Every track and flipper drive of a small robot starts with the same gear on its motor's shaft. Heights count from the gear case's underside.

- Shaft 12 mm, up to 30 mm high, with a 4 mm key 16 mm long centred at 13.5 mm.
- It drives a 36-tooth idler, module 1.25, 20°, at 35 mm centre distance, between 12.1 and 22.9 mm.
- The case's floor is at 3 mm. Four M4 screw heads on a 35 mm circle stand up to 7 mm. The lid is at 24 mm.
- The gear is fixed on the shaft first, and enters the case with the motor through a 28 mm hole in the floor.
- The gear must not creep along the shaft.
- Peak torque 19.4 N·m, in a flipper drive. Highest speed 820 rpm, in a track drive.
- Greased and closed in.
- Sixty a year.

A 35 mm centre distance with 36 teeth leaves 20 teeth for this gear. The peak tooth force is 19.4 / 0.0125 = 1,550 N. Over the idler's 10.8 mm width the root sees about 1,550 / (10.8 × 1.25 × 0.32) = 360 MPa, so I use 42CrMo4 and harden it.

The teeth are 12 mm wide, from 11 to 23 mm, and cover the idler on both sides. At 27.5 mm across their tips they pass through the hole in the floor, with 0.25 mm to spare all round. Below them a 21 mm hub reaches down to 4 mm. It passes between the screw heads, makes the bore long enough for the whole key, and takes an M4 set screw a quarter turn from the keyway. That screw holds the gear in place along the shaft.

Above the keyway 3.1 mm of steel remains to the tooth root. The blank is turned, hobbed, broached and hardened. The bore is ground last, to true it after hardening.

The model, in FreeCAD:

```python
"""Pinion."""

from math import acos, cos, degrees, pi, radians, sin, tan

import FreeCAD as App
import Part
from FreeCAD import Vector


def polar(r, angle):
    return r * cos(radians(angle)), r * sin(radians(angle))


LEAD = 0.5  # lead-in chamfer
MODULE, PRESSURE_ANGLE, BACKLASH = 1.25, 20, 0.08
PINION_TEETH = 20
GEAR_Z, GEAR_W = 11, 12  # above the case's underside
PINION_HUB_D, PINION_Z, PINION_SET_Z = 21, 4, 7.5
KEY = {12: (4, 2.5, 1.8), 17: (5, 3, 2.3)}  # DIN 6885: width, depth in shaft, depth in hub
END_D = 12


def gear_outline(teeth):
    """Involute spur teeth, the first on +x."""
    pitch_r = MODULE * teeth / 2
    base_r, tip_r, root_r = pitch_r * cos(radians(PRESSURE_ANGLE)), pitch_r + MODULE, pitch_r - 1.25 * MODULE
    start_r = max(base_r, root_r)

    def half(r):
        involute = lambda a: tan(a) - a
        return degrees((pi * MODULE / 2 - BACKLASH) / (2 * pitch_r) + involute(radians(PRESSURE_ANGLE)) - involute(acos(min(1, base_r / r))))

    def point(r, angle):
        return Vector(*polar(r, angle), 0)

    def line(a, b):
        return Part.LineSegment(a, b).toShape()

    edges = []
    for k in range(teeth):
        mid, step = 360 * k / teeth, 360 / teeth
        rise = [point(r, mid - half(r)) for r in (start_r, pitch_r, tip_r)]
        fall = [point(r, mid + half(r)) for r in (tip_r, pitch_r, start_r)]
        root_from = point(root_r, mid + half(start_r))
        root_to = point(root_r, mid + step - half(start_r))
        if start_r > root_r:
            edges.append(line(point(root_r, mid - half(start_r)), rise[0]))
        edges.append(Part.Arc(*rise).toShape())
        edges.append(line(rise[-1], fall[0]))
        edges.append(Part.Arc(*fall).toShape())
        if start_r > root_r:
            edges.append(line(fall[-1], root_from))
        edges.append(line(root_from, root_to))
    return Part.Face(Part.Wire(edges))


def hub_keyway(d):
    """DIN 6885 keyway through a hub, toward +x."""
    width, _, depth = KEY[d]
    return Part.makeBox(d / 2 + depth, width, 200, Vector(0, -width / 2, -100))


gear = gear_outline(PINION_TEETH).extrude(Vector(0, 0, GEAR_W))
gear.translate(Vector(0, 0, GEAR_Z))
hub = Part.makeCylinder(PINION_HUB_D / 2, GEAR_Z - PINION_Z, Vector(0, 0, PINION_Z))
gear = gear.fuse(hub).removeSplitter()
gear = gear.cut(Part.makeCylinder(END_D / 2, 200, Vector(0, 0, -100))).removeSplitter()
gear = gear.Solids[0]

# Both ends of the bore and the hub's outer rim
rims = [e for e in gear.Edges
        if isinstance(e.Curve, Part.Circle) and len(e.Vertexes) == 1 and abs(e.CenterOfMass.z - GEAR_Z) > 0.01]
gear = gear.makeChamfer(LEAD, rims)

gear = gear.cut(hub_keyway(END_D))
# Set screw hole, from the bore out through the hub
gear = gear.cut(Part.makeCylinder(2, PINION_HUB_D / 2 + 1, Vector(0, 0, PINION_SET_Z), Vector(0, 1, 0)))

result = gear
Part.show(result)
```
